- One of four equal links that carry a cleaning tool under a floor robot and keep it level while it rises and falls.
- Datum: the pivot on the frame. The pivot on the tool lies 66 mm away.
- Both pivots: 8 mm pins in flanged plain bushes, pressed into the link. A bush is 10 mm outside and 4.5 mm long under its 15 mm flange; its plain end must stand out a little, as the pin's head runs on it. The 3 mm plates that hold the pins lie 1.5 mm from the link, on opposite sides at its two ends.
- The next link lies parallel, 40 mm above or below.
- Swing: from 17 degrees below level to 11 above.
- Load: if the tool catches on a floor edge while the wheels, their torque limit having failed, pull with 291 N, the lower links share 840 N, and one may take it all, in pull or push.
- Sprayed with dirty water and detergent.
- 8,000 a year.

A flat bar with two eyes does this job. I cut it by laser from 4 mm stainless 304, since paint would wear off beside the bushes and plain steel would rust there. The thickness follows from the bush: 4.5 mm of barrel in 4 mm of plate leaves 0.5 mm standing out for the pin's head.

The eyes are reamed to 10 mm, because a laser's edge is too rough and tapered for a press fit. There are 4 mm of metal round each, which makes the link 18 mm wide with round ends, well inside the 40 mm spacing. Across an eye the pull is 840 / (2 × 4 × 4) = 26 MPa. The plates' middles lie 5 mm to one side, which adds up to 840 × 5 / (8 × 4² / 6) = 197 MPa of bending. Together that is 223 MPa, a little over the 205 MPa yield of 304, if one link takes the whole jam. Its skin then yields and it may keep a slight bend, but it holds: the section gives way only at 8 × 4² / 4 × 205 = 6,560 N mm, and the jam brings 840 × 5 = 4,200 N mm.

The shape is the same end for end and face for face, so the bare link has no wrong way round. With its bushes in, it has: they are pressed in from opposite faces, and each flange must face its plate when the link is fitted.

The model, in build123d:

```python
"""Lift link."""

from build123d import *

X, Y, Z = Vector(1, 0, 0), Vector(0, 1, 0), Vector(0, 0, 1)
CUT = Mode.SUBTRACT
FOOT = (Align.CENTER, Align.CENTER, Align.MIN)
LINK_L = 66
LINK_T = 4


def facing(at, way, x_dir=None):
    """The plane at a point whose z is that way."""
    way = Vector(way).normalized()
    return Plane(tuple(Vector(at)), x_dir or (Y if abs(way.X) > 0.9 else X - way * way.X), way)


def holes(points, way, d, depth):
    """Holes from those points along a direction."""
    with Locations(*[facing(p, way) for p in points]):
        Cylinder(d / 2, depth, align=FOOT, mode=CUT)


def bore(points, d, z=(-50, 700)):
    """Upright holes at those (x, y)."""
    holes([(x, y, z[0]) for x, y in points], Z, d, z[1] - z[0])


LINK_EYE = 10

with BuildPart() as link:
    with BuildSketch():
        with Locations((LINK_L / 2, 0)):
            SlotCenterToCenter(LINK_L, LINK_EYE + 2 * LINK_T)
    extrude(amount=LINK_T / 2, both=True)
    bore([(0, 0), (LINK_L, 0)], LINK_EYE)

result = link.part
```
